- Lower front wall of a coil winder's headstock. It guides and drives the wire clamps' carriage, which slides 60 mm forward.
- Datum: X from the middle plane, Z from the table top, Y 0 on the front edges of four upright plates behind the wall.
- Upright plates: M8 threads at X ±458, Z 11, and X ±185, Z 134.
- Two flanged ball bushes, body 32, put in from the front at X ±300, Z 70. Each has two M5 screws, 15.2 right and up, and 15.2 left and down.
- Air cylinder, bore 32, 6 bar, on the rear face at X 135, Z 110. Its 12 mm rod passes forward; two M5 screws, diagonal on a 34 square.
- Hose bundles up to 14 across lie on the table at X ±225, ±356 and ±386.
- An upper wall starts at Z 157. Side covers begin at X ±495.
- 150 a year.

Both ball bushes must be parallel and level, or the carriage binds. So both seats are bored in one plate from one zero, on the portal mill, as the wall is 988 mm long. It is S235, 157 mm high, faced all round and painted black.

- **Thickness, 20 mm.** The M8 heads sink 8 mm and still clamp 12 mm. The bushes' M5 threads, drilled 11 mm deep, stay blind.
- **Cylinder.** It pushes with 804 mm² x 0.6 = 483 N, or 242 N for each of its two screws. These are sunk from the front too. The rod has a 16 mm hole, 2 mm clear all round.
- **Hose gates.** Four notches, 26 mm high, are open toward the table: two 28 mm wide, and two 60 mm wide that each take two bundles.
- **Edges.** The ends stop 1 mm short of the covers. A 1.5 mm chamfer on the upper front edge forms the seam with the upper wall.

The model, in OpenSCAD:

```openscad
// Lower wall.

$fn = 96;
eps = 0.01;

function pm(half, centre = 0) = [centre - half, centre + half];
function mid(span) = (span[0] + span[1]) / 2;
function size(span) = span[1] - span[0];
function diagonal(half, centre) = [for (side = [-1, 1]) [centre[0] + side * half, centre[1] + side * half]];

// Screw sizes by nominal diameter
PITCH = [[5, 0.8], [8, 1.25]];
CLEARANCE = [[5, 5.5], [8, 9]];
COUNTERBORE = [[5, 10], [8, 15]];

BUSH_D = 32;
BUSH_FLANGE_T = 8;
BUSH_HOLES = pm(15.2);
TABLE_TOP = 670;
WALL_SEAM = 1.5;
FRONT_WALL_X = pm(494);
FRONT_WALL_Y = [402, 422];
LOWER_WALL_Z = [TABLE_TOP, 827];
SIDE_WALL_AT = 458;
RIB_AT = 185;
WING_Z = [720, 760];
CLAMP_SHAFTS = [for (x = pm(300)) [x, mid(WING_Z)]];
ADVANCE_ROD = 12;
ADVANCE_BOLTS = 34;  // side of the bolt square
ADVANCE_AT = [135, 780];
RISER_FOOT_X = [398, 420];
CHAIN_X = [338, 375];
HOSE_GATE_XS = [225, mid(CHAIN_X)];

// Screw places, as [x, z] on the wall
LOWER_WALL_SCREWS = concat(
    [for (x = pm(SIDE_WALL_AT)) [x, 681]],
    [for (x = pm(RIB_AT)) [x, 804]]
);
CLAMP_BUSH_SCREWS = [for (shaft = CLAMP_SHAFTS) each diagonal(BUSH_HOLES[1], shaft)];
ADVANCE_SCREWS = diagonal(ADVANCE_BOLTS / 2, ADVANCE_AT);

// Cuts an [x, z] outline through the wall.
module through_wall() {
    translate([0, FRONT_WALL_Y[1] + eps, 0])
        rotate([90, 0, 0])
            linear_extrude(size(FRONT_WALL_Y) + 2 * eps)
                children();
}

// A rectangle with round corners.
module rounded(us, vs, radius) {
    translate([mid(us), mid(vs)])
        offset(r = radius)
            square([abs(size(us)) - 2 * radius, abs(size(vs)) - 2 * radius], center = true);
}

// Clearance hole from the back face, with a counterbore for the head in front.
module clearance_hole(at, d, grip, sink) {
    translate([at[0], FRONT_WALL_Y[1], at[1]])
        rotate([90, 0, 0]) {
            translate([0, 0, -eps])
                cylinder(d = lookup(d, CLEARANCE), h = grip + 2 * eps);
            translate([0, 0, grip])
                cylinder(d = lookup(d, COUNTERBORE), h = sink + eps);
        }
}

// Thread from the front face, two pitches past the tip, and the tap drill two pitches further.
module threaded_hole(at, d, length, grip) {
    pitch = lookup(d, PITCH);
    tapped = length - grip + 2 * pitch;
    translate([at[0], FRONT_WALL_Y[0], at[1]])
        rotate([-90, 0, 0]) {
            translate([0, 0, -eps])
                cylinder(d = d, h = tapped + eps);
            cylinder(d = d - pitch, h = tapped + 2 * pitch);
        }
}

module wall() {
    translate([FRONT_WALL_X[0], 0, 0])
        rotate([90, 0, 90])
            linear_extrude(size(FRONT_WALL_X))
                polygon([
                    [FRONT_WALL_Y[0], LOWER_WALL_Z[0]],
                    [FRONT_WALL_Y[1], LOWER_WALL_Z[0]],
                    [FRONT_WALL_Y[1], LOWER_WALL_Z[1]],
                    [FRONT_WALL_Y[0] + WALL_SEAM, LOWER_WALL_Z[1]],
                    [FRONT_WALL_Y[0], LOWER_WALL_Z[1] - WALL_SEAM]
                ]);
}

// The origin lies in the middle of the underside.
translate([-mid(FRONT_WALL_X), -mid(FRONT_WALL_Y), -LOWER_WALL_Z[0]])
    difference() {
        wall();

        through_wall() {
            for (at = CLAMP_SHAFTS)
                translate(at) circle(d = BUSH_D);
            translate(ADVANCE_AT) circle(d = ADVANCE_ROD + 4);
            for (side = [-1, 1]) {  // gates for the hoses to the clamps and the loader
                rounded(pm(14, side * HOSE_GATE_XS[0]), pm(26, TABLE_TOP), 6);
                rounded([side * CHAIN_X[0], side * RISER_FOOT_X[0]], pm(26, TABLE_TOP), 6);
            }
        }

        for (at = LOWER_WALL_SCREWS)
            clearance_hole(at, d = 8, grip = 12, sink = 8);
        for (at = CLAMP_BUSH_SCREWS)
            threaded_hole(at, d = 5, length = 16, grip = BUSH_FLANGE_T);
        for (at = ADVANCE_SCREWS)
            clearance_hole(at, d = 5, grip = 12, sink = 8);
    }
```
